Central frame of an 88 g quadcopter; 100,000 a year. Datum: floor under the rotor centre, x left, y rearward, z up, in mm.

- Battery case: 27.6 wide, slides in from the rear with up to 10 N; underside z 10.3, front face stops at y -16.
- Its connector, 9 x 4, rises from the board at (0, -18.1) to z 17.8; its three blades reach back to y -13.1.
- Circuit board, 29 x 60.5, hangs below: top face z 6, screws at (±12, 3.8), (±11.8, -24), (±10.8, 27.8); the last four also hold the belly. Its 1 W processor, under a shield, needs air. On top it also carries a USB socket, 7.5 wide and up to z 8.5, which opens to the rear at x 0, and the camera's socket at (0, -24.8), whose lock a fingernail opens from above. A charge lamp shows at the tail.
- Four arms meet it at z 6, with screws at (±19.9, -23.3), (±18.8, 29), (±24.1, -0.2), (±24.1, 7.8). Their feet rise at y ±12.3 to ±18.3, outside x ±15.3, with wings that reach 1.2 further each way in y. Their lower chords, 1.8 wide, run out to motor pods, 11.1 across, at (±50.5, ±50.5).
- Canopy tabs: inner faces x ±15.25, windows z 11.45 to 12.9, at y -23.7 (pulls off) and y 24 (locks).
- A 1 m fall brings 0.86 J.

Board, belly and arms meet the chassis at z 6, so I build around a 0.9 mm deck between z 9.3 and 10.2, with the battery above it and the board below. PC-ABS, injection moulded, suits the volume and the falls.

Two bay walls, 1.15 mm thick, guide the battery with about 0.2 mm of play a side. They also carry the canopy's barbs. A window in the deck under each barb lets a core pin form its underside, so the mould pulls straight. The front barbs slope at 35° and let go; the rear ones are flat and lock. A notch in each bay wall lets a screwdriver push the rear tab off.

Two stubs stop the battery, and a buttress behind the connector takes its push. Side lugs reach over the arms, with their screws sunk in hollow studs; three ribs a side lead that load into the deck. Ten vents, 2.2 x 2.6 mm, air the board.

The model, in build123d:

```python
"""Chassis."""

from functools import cache
from math import radians, tan
from build123d import *

WALL = 1.0
DRAFT = 0.6  # ribs, bosses and inner walls, degrees
PLAY = 0.1
PILOT_D, CLEAR_D, HEAD_ROOM_D = 1.1, 1.6, 3.1
ROTOR = 50.5  # from the middle, in x and in y
SPLIT_Z = 6.0  # lower shell to chassis, and the main board's top
DECK_UNDER, DECK_Z = 9.3, 10.2
BODY_FRONT, BODY_REAR = -27, 32.3
BODY_HALF, BODY_FLARE = 18.8, 0.018  # half width at y = 0, and its growth toward the nose
AIR_YS, AIR_XS, AIR_W, AIR_H = (-8.1, -3.9, 25.1), (6.6, 14.2), 2.2, 2.6  # vents in the chassis's side and rear walls
RIDGE, BROW, NOSE = (0, -30, 29.3), (11.9, -29, 25.9), (0, -45.9, 15.6)
FRONT_CORNER, REAR_CORNER = (20.2, -34, 12.1), (19.2, 32.6, 22.0)
RIM_FRONT_Z, RIM_REAR_Z, RIM_NOSE_RISE, BEAK_Z, BEAK_SLOPE = 11.7, 20.5, 0.18, 15.4, 0.43
NOTCH_Y = 21
FRONT_TAB_Y = -23.7
REAR_TAB_Y = 24
TAB_GAP = 0.15
TAB_PLAYS = {FRONT_TAB_Y: 0.1, REAR_TAB_Y: 0.3}  # fore and aft
BARB_W, BARB_GRIP, BARB_Z, BARB_H, BARB_SLOPE = 2.2, 0.6, 11.45, 1.45, 35
BARB_TIP_Z = BARB_Z + BARB_GRIP * tan(radians(BARB_SLOPE))
RELEASE_W, RELEASE_Z = 4, 14
CHORD_W = 1.8
POD_D = 11.1
FOOT_Y0 = 12.3
FOOT_Y1 = 18.3
FOOT_WING = 1.2
CORNER = {1: (18.8, 29.0), -1: (19.9, -23.3)}
CORNER_CAP_D = 4.6
CORNER_CAP_Z = 9.9
STUD_X, LUG_Y, STUD_PITCH, STUD_D, STUD_Z, STUD_SEAT_Z = 24.1, 3.8, 8, 4.8, 10.3, 8.0
LUG_Z = 8.2
LUG_WAIST_X = 26.9
HORN_X = 29.3
CHORD_ROOT_X = 26.6
SPIGOT_D = 2.9
SPIGOT_H = 0.7
CASE_FRONT = -16
TUNNEL_X, TUNNEL_T = 13.95, 1.15
TAB_X = TUNNEL_X + TUNNEL_T + TAB_GAP
DECK_LEAD_IN = (1.0, 0.4)
CONTACT_Z = 15.45
CONTACT_PITCH = 2.5
CONTACT_BLADE = (0.5, 3, 2.6)
BOARD_HALF = 14.5
BOARD_BOSS_D = 3.2
BOARD_SCREWS = [(-12, LUG_Y), (12, LUG_Y)]
SHELL_SCREWS = [(-11.8, -24), (11.8, -24), (-10.8, 27.8), (10.8, 27.8)]
USB_AT = (0, 28.5)
USB_OPENING = 8.2
CAMERA_NOTCH_HALF = 7
CAMERA_NOTCH_Y = -24.3
CONNECTOR_AT, CONNECTOR_SIZE = (0, -18.1), (9, 4)
LEAD_Y = (FOOT_Y0 + FOOT_Y1) / 2
UP = (Align.CENTER, Align.CENTER, Align.MIN)
SIDES = (1, -1)
CORNERS = [(side * x, y) for x, y in CORNER.values() for side in SIDES]
STUDS = [(side * STUD_X, LUG_Y + end * STUD_PITCH / 2) for end in SIDES for side in SIDES]


def level(z):
    return Plane.XY.offset(z)


def anticlockwise(points):
    area = sum(a[0] * b[1] - a[1] * b[0] for a, b in zip(points, [*points[1:], points[0]]))
    return points if area > 0 else points[::-1]


def outline(points, plane=Plane.XY):
    with BuildSketch(plane) as sketch:
        Polygon(*anticlockwise(points), align=None)
    return sketch.sketch


def oblong(x0, x1, y0, y1, z):
    return outline([(x0, y0), (x1, y0), (x1, y1), (x0, y1)], level(z))


def discs(places, d, z):
    with BuildSketch(level(z)) as sketch:
        with Locations(*places):
            Circle(d / 2)
    return sketch.sketch


def both_sides(points):
    return points + [(-x, y) for x, y in reversed(points) if x]


def facet(a, b, c, inside):
    """The plane through three corners, facing away from a point inside."""
    a = Vector(a)
    normal = (Vector(b) - a).cross(Vector(c) - a)
    return Plane(a, z_dir=normal if normal.dot(a - Vector(inside)) > 0 else -normal)


def faceted(planes, inset, rear):
    """The symmetric solid that lies inset behind all these planes."""
    with BuildPart() as solid:
        extrude(oblong(0, 30, -60, rear, -10), 50)
        for plane in planes:
            split(bisect_by=plane.offset(-inset), keep=Keep.BOTTOM)
        mirror(about=Plane.YZ)
    return solid.part


def half_width(y):
    return BODY_HALF - BODY_FLARE * y


def rim_z(y):
    """Height of the canopy's lower edge along the body's side."""
    return RIM_FRONT_Z + (RIM_REAR_Z - RIM_FRONT_Z) * (y - FRONT_CORNER[1]) / (REAR_CORNER[1] - FRONT_CORNER[1])


@cache
def canopy_form(inset=0, rear=REAR_CORNER[1]):
    skirt_foot = Vector(REAR_CORNER) + (0.05, 0, -2)
    corners = [(RIDGE, BROW, REAR_CORNER), (BROW, REAR_CORNER, FRONT_CORNER), (RIDGE, BROW, NOSE),
               (BROW, FRONT_CORNER, NOSE), (REAR_CORNER, FRONT_CORNER, skirt_foot)]
    return faceted([facet(*c, inside=(0, 0, 15)) for c in corners], inset, rear)


@cache
def over_rim():
    """All that lies above the seam between the canopy and the black body."""
    corner = FRONT_CORNER[1]
    with BuildPart() as room:
        extrude(outline([(60, rim_z(60)), (corner, RIM_FRONT_Z), (-70, RIM_FRONT_Z + (corner + 70) * RIM_NOSE_RISE), (-70, 60), (60, 60)], Plane.YZ), 50, both=True)
        extrude(outline(both_sides([(0, BEAK_Z), (10, BEAK_Z - 10 * BEAK_SLOPE)]), Plane.XZ.offset(40)), 20, mode=Mode.SUBTRACT)
    return room.part


def motor_axis(end):
    return Vector(ROTOR, end * ROTOR)


def chord(end, which):
    """Root, direction, outward normal and length of a lower chord, which meets the pod as a tangent."""
    root = Vector(CORNER[end]) if which == "corner" else Vector(CHORD_ROOT_X, LUG_Y + end * STUD_PITCH / 2)
    hand = end if which == "corner" else -end
    reach, offset = motor_axis(end) - root, (POD_D - CHORD_W) / 2
    length = (reach.length ** 2 - offset ** 2) ** 0.5
    way = (reach * length + Vector(-reach.Y, reach.X) * (hand * offset)).normalized()
    return root, way, Vector(-way.Y, way.X) * hand, length


def chord_edge(end, which, x, across):
    root, way, out, _ = chord(end, which)
    start = root + out * across
    point = start + way * ((x - start.X) / way.X)
    return point.X, point.Y


def body_plan(inset, front, z):
    rear = BODY_REAR - inset
    return outline(both_sides([(half_width(front) - inset, front), (half_width(rear) - inset, rear)]), level(z))


def foot_slots():
    """Where the arms' feet come up through the chassis, on the +x side."""
    return [oblong(TUNNEL_X + TUNNEL_T + 0.05, BODY_HALF + 3, end * (FOOT_Y0 - 0.35), end * (FOOT_Y1 + 0.35), SPLIT_Z - 0.5) for end in SIDES]


def wing_slots():
    """Where the feet's wings pass the deck."""
    return [oblong(TUNNEL_X + TUNNEL_T + 0.05, half_width(end * LEAD_Y) - WALL - 0.3, end * (FOOT_Y0 - FOOT_WING - 0.2), end * (FOOT_Y1 + FOOT_WING + 0.2), DECK_UNDER) for end in SIDES]


def lug_sketch():
    with BuildSketch(level(SPLIT_Z)) as lug:
        with BuildLine():
            outer = [chord_edge(end, "side", HORN_X, CHORD_W / 2) for end in SIDES]
            ThreePointArc(outer[0], (LUG_WAIST_X, LUG_Y), outer[1])
            horns = [[chord_edge(end, "side", HORN_X, -CHORD_W / 2), (STUD_X + 2, LUG_Y + end * 6), (STUD_X, LUG_Y + end * 4.2), (BODY_HALF - 0.6, LUG_Y + end * 4.2)] for end in SIDES]
            Polyline(outer[0], *horns[0], *horns[1][::-1], outer[1])
        make_face()
    return lug.sketch


def barb_windows(z):
    x = TUNNEL_X + TUNNEL_T - 0.1
    return [oblong(x, x + 1.3, y - BARB_W / 2 - 0.1, y + BARB_W / 2 + 0.1, z) for y in TAB_PLAYS]


def barb(y, root_z, tip_z):
    """Its underside runs from root_z to tip_z. It is ramped above, and narrower at its tip, so that it finds the tab's window."""
    root, tip = TAB_X - BARB_GRIP, TAB_X + BARB_GRIP
    with BuildPart() as part:
        extrude(outline([(root, root_z), (tip, tip_z), (tip, BARB_TIP_Z + PLAY), (root, 2 * (BARB_Z + BARB_H - PLAY) - BARB_TIP_Z)], Plane.XZ.offset(-y)), BARB_W / 2, both=True)
        side = [(root, BARB_W / 2), (TAB_X + PLAY, BARB_W / 2), (tip, BARB_W / 2 - 0.25)]
        extrude(outline([(x, y + half) for x, half in side] + [(x, y - half) for x, half in side[::-1]], level(DECK_Z)), 5, mode=Mode.INTERSECT)
    return part.part


def lead_in(y, z, size, way, up, half):
    """The wedge that bevels an edge which runs across at y and z; way and up point into the piece."""
    return extrude(outline([(y - way * size[0], z + 2 * up * size[1]), (y + 2 * way * size[0], z - up * size[1]), (y - way * size[0], z - up * size[1])], Plane.YZ), half, both=True, mode=Mode.PRIVATE)


def chassis_vents(margin=0, reach=WALL):
    """On the +x side."""
    half = AIR_W / 2 + margin
    return ([oblong(half_width(y) - 1.5 * WALL, half_width(y) + reach, y - half, y + half, SPLIT_Z) for y in AIR_YS] +
            [oblong(x - half, x + half, BODY_REAR - 1.5 * WALL, BODY_REAR + reach, SPLIT_Z) for x in AIR_XS])


tunnel_out = TUNNEL_X + TUNNEL_T
with BuildPart() as chassis:
    # Side walls, rear wall and deck
    extrude(body_plan(0, BODY_FRONT, SPLIT_Z), RIM_REAR_Z - SPLIT_Z + 1, taper=DRAFT)
    add(over_rim(), mode=Mode.SUBTRACT)
    extrude(body_plan(WALL, BODY_FRONT - 2, SPLIT_Z), DECK_UNDER - SPLIT_Z, taper=DRAFT, mode=Mode.SUBTRACT)
    extrude(body_plan(WALL + 0.2, BODY_FRONT - 2, DECK_Z), 12, taper=-DRAFT, mode=Mode.SUBTRACT)
    extrude(oblong(-TUNNEL_X - 0.5, TUNNEL_X + 0.5, NOTCH_Y, BODY_REAR + 2, DECK_Z), 12, mode=Mode.SUBTRACT)
    extrude(oblong(USB_AT[0] - USB_OPENING / 2, USB_AT[0] + USB_OPENING / 2, USB_AT[1], BODY_REAR + 1, SPLIT_Z), DECK_UNDER - SPLIT_Z, taper=DRAFT, mode=Mode.SUBTRACT)
    add(lead_in(BODY_REAR, DECK_Z, DECK_LEAD_IN, -1, -1, TUNNEL_X - PLAY), mode=Mode.SUBTRACT)
    split(bisect_by=Plane.YZ)
    # Battery tunnel: its walls carry the canopy, two stubs stop the battery
    wall = extrude(oblong(TUNNEL_X, tunnel_out, BODY_FRONT + 1, BODY_REAR - 0.05, DECK_Z), 14, taper=DRAFT - 0.1, mode=Mode.PRIVATE)
    add(wall & canopy_form(WALL))
    extrude(oblong(7, TUNNEL_X + 0.5, CASE_FRONT - 1.05, CASE_FRONT + 0.07, DECK_Z), 6, taper=DRAFT)
    # Barbs for the canopy's tabs, each over a window in the deck
    for window in barb_windows(DECK_UNDER):
        extrude(window, BARB_TIP_Z - DECK_UNDER, mode=Mode.SUBTRACT)
    add(barb(FRONT_TAB_Y, 2 * BARB_Z - BARB_TIP_Z, BARB_TIP_Z))
    add(barb(REAR_TAB_Y, BARB_Z + PLAY, BARB_Z + PLAY))
    # Notch in the tunnel's wall, through which a screwdriver pushes the rear tab off its barb
    extrude(oblong(TUNNEL_X - 0.5, tunnel_out + 0.5, REAR_TAB_Y - RELEASE_W / 2, REAR_TAB_Y + RELEASE_W / 2, RELEASE_Z), 12, taper=-1, mode=Mode.SUBTRACT)
    # Vents into the room over the board: in at the sides, past the shield, and out at the tail, where one shows the charge lamp
    for vent in chassis_vents():
        extrude(vent, AIR_H, taper=3, mode=Mode.SUBTRACT)
    # Slots for the arms' feet, between ribs that tie the side wall to the tunnel
    for y in (end * y for end in SIDES for y in (FOOT_Y0 - FOOT_WING - 0.85, FOOT_Y1 + FOOT_WING + 0.85)):
        extrude(oblong(tunnel_out - 0.4, half_width(y) - WALL / 2, y - 0.55, y + 0.55, DECK_Z), rim_z(y) - DECK_Z - 0.5, taper=DRAFT)
    for slot in foot_slots():
        extrude(slot, 16, taper=DRAFT, mode=Mode.SUBTRACT)
    for slot in wing_slots():
        extrude(slot, DECK_Z - DECK_UNDER, mode=Mode.SUBTRACT)
    # Side lug, and three ribs that lead its load into the deck
    for y, x in ((LUG_Y, BOARD_SCREWS[1][0] + 1), (LUG_Y - 3.6, BOARD_HALF), (LUG_Y + 3.6, BOARD_HALF)):
        extrude(oblong(x, half_width(y) - WALL / 2, y - 0.5, y + 0.5, DECK_UNDER), SPLIT_Z + 0.2 - DECK_UNDER, taper=DRAFT)
    extrude(lug_sketch(), LUG_Z - SPLIT_Z, dir=(0, 0, 1))
    # Corner bosses, which lean with the wall, and their spigots
    extrude(discs(CORNER.values(), SPIGOT_D, SPLIT_Z), -SPIGOT_H, taper=5)
    extrude(discs(CORNER.values(), CORNER_CAP_D, SPLIT_Z), CORNER_CAP_Z - SPLIT_Z, dir=(-tan(radians(2 * DRAFT)), 0, 1))
    mirror(about=Plane.YZ)
    # Studs on the side lugs, with their sunken screws
    with Locations(*[(*p, SPLIT_Z) for p in STUDS]):
        Cone(STUD_D / 2 + 0.05, STUD_D / 2 - 0.05, STUD_Z - SPLIT_Z, align=UP)
        Cylinder(SPIGOT_D / 2 + PLAY, SPIGOT_H, align=UP, mode=Mode.SUBTRACT)
    with Locations(*[(*p, STUD_Z) for p in STUDS]):
        CounterBoreHole(CLEAR_D / 2, HEAD_ROOM_D / 2, STUD_Z - STUD_SEAT_Z, STUD_Z - SPLIT_Z)
    # A wider root, two ribs and a pip on the right lug
    extrude(oblong(-21.6, -BODY_HALF + 0.6, LUG_Y - 5.2, LUG_Y + 5.2, SPLIT_Z), LUG_Z - SPLIT_Z)
    for _, y in STUDS[1::2]:
        extrude(oblong(-STUD_X + 2, -BODY_HALF + 0.6, y - 0.5, y + 0.5, SPLIT_Z), LUG_Z - SPLIT_Z + 1.2, taper=DRAFT)
    extrude(discs([(-21, LUG_Y - 0.5)], 2, LUG_Z), 0.6, taper=10)
    extrude(discs(CORNERS, PILOT_D + 0.04, SPLIT_Z - SPIGOT_H), DECK_UNDER - SPLIT_Z + SPIGOT_H, taper=DRAFT, mode=Mode.SUBTRACT)
    # Bosses for the main board and the lower shell
    with Locations(*[(*p, SPLIT_Z) for p in BOARD_SCREWS + SHELL_SCREWS]):
        Cone(BOARD_BOSS_D / 2 - 0.05, BOARD_BOSS_D / 2 + 0.05, DECK_UNDER - SPLIT_Z, align=UP)
        Cone(PILOT_D / 2 + 0.02, PILOT_D / 2 - 0.025, DECK_Z - SPLIT_Z, align=UP, mode=Mode.SUBTRACT)
    # Window for the battery connector and its blades, and a buttress that takes the battery's push
    half, back, face = CONNECTOR_SIZE[0] / 2, CONNECTOR_AT[1] - CONNECTOR_SIZE[1] / 2 - 0.2, CONNECTOR_AT[1] + CONNECTOR_SIZE[1] / 2 + 0.2
    for window in (oblong(-half - 0.3, half + 0.3, back, face, DECK_UNDER), oblong(-CONTACT_PITCH - 0.6, CONTACT_PITCH + 0.6, back, face + CONTACT_BLADE[1] + 0.2, DECK_UNDER)):
        extrude(window, DECK_Z - DECK_UNDER, mode=Mode.SUBTRACT)
    extrude(oblong(-half, half, back - 1.1, back, DECK_Z), CONTACT_Z + 1 - DECK_Z, taper=DRAFT)
    for side in SIDES:
        extrude(oblong(side * (half - 2), side * (half - 1), CAMERA_NOTCH_Y + 0.3, back - 0.5, DECK_Z), CONTACT_Z - DECK_Z, taper=DRAFT)
    # Notch through which a fingernail works the camera socket's lock
    extrude(oblong(-CAMERA_NOTCH_HALF, CAMERA_NOTCH_HALF, BODY_FRONT - 1, CAMERA_NOTCH_Y, DECK_UNDER), DECK_Z - DECK_UNDER, mode=Mode.SUBTRACT)

result = chassis.part
```
